A camera head of 1.4 kg pans on the roof of an outdoor machine. We need the part that joins it to the actuator below. Heights are from the head's flat underside, and the pan axis is the centre.

The head has four M5 threads on an 80 mm square and a 25 mm cable hole. The roof's surface is 13 mm down, with a 52 mm hole. The actuator's hollow output, also 25 mm inside, ends 15 mm down. Four M4 screws come up through it on a 37 mm circle. A V-ring for a shaft near 48 mm should turn with the head and wipe the roof.

Travel ends at 173 degrees either way. A 4 mm pin at radius 47, below the head's front, meets a screw head that stands up to 8 mm below the datum. The actuator gives at most 2 N m. Rain and sun; 20 a year.

Plate and hub in one turned piece bridge the 15 mm between head and actuator and carry the seal as well. Aluminium is light enough for a small drive. Anodised black, it stands the weather.

The plate is 130 mm across and 6 thick. The M5 holes lie at radius 56.6, so 5.7 mm of metal stays outside them. Its underside passes 2 mm above the stop screw's head. A 4 mm hole at radius 47 holds the stop pin, which meets 2 / 0.047 = 43 N when the actuator pushes steadily against the stop. A head that runs into the stop at speed loads the pin harder for a moment.

Below the plate a 48 mm hub runs 9 mm down through the roof's hole, with 2 mm of air round it, to the actuator's output. The V-ring stretches over this hub. Four M4 threads go right through plate and hub, with 3.5 mm or more of metal on each side. The 25 mm bore has chamfers of 0.8 mm at both ends, because the cables twist there as the head pans.

The model, in CadQuery:

```python
"""Turntable."""

import cadquery as cq

CLEAR = {3: 3.4, 4: 4.5, 5: 5.5, 6: 6.6, 8: 9, 10: 11, 12: 13.5}  # clearance holes, ISO 273
HEAD_SCREWS, HEAD_CABLE_D = 80, 25
TABLE_D, TABLE_T, TABLE_HUB_D, TABLE_HUB_H = 130, 6, 48, 9
PAN_OUTPUT_PCD = 37
PAN_STOP_R, PAN_PIN = 47, (4, 12)  # the pin meets the stop screw at 173 degrees either way

TABLE_END = -TABLE_T - TABLE_HUB_H

hub = cq.Workplane("XY").circle(TABLE_HUB_D / 2).extrude(TABLE_END)

table = (
    cq.Workplane("XY")
    .circle(TABLE_D / 2)
    .extrude(-TABLE_T)
    .faces("<Z").edges().chamfer(1)
    .faces(">Z").edges().chamfer(0.5)
    .union(hub)
    .faces(">Z").workplane(origin=(0, 0, 0))
    .hole(HEAD_CABLE_D)
    .faces("<Z").edges().chamfer(0.8)
    .faces(">Z").edges(cq.selectors.RadiusNthSelector(0)).chamfer(0.8)
)

table = (
    table.faces(">Z").workplane(origin=(0, 0, 0))
    .rarray(HEAD_SCREWS, HEAD_SCREWS, 2, 2)
    .hole(CLEAR[5])
    .polarArray(PAN_OUTPUT_PCD / 2, 0, 360, 4)
    .hole(4)
    .pushPoints([(0, -PAN_STOP_R)])
    .hole(PAN_PIN[0])
)

result = table
```
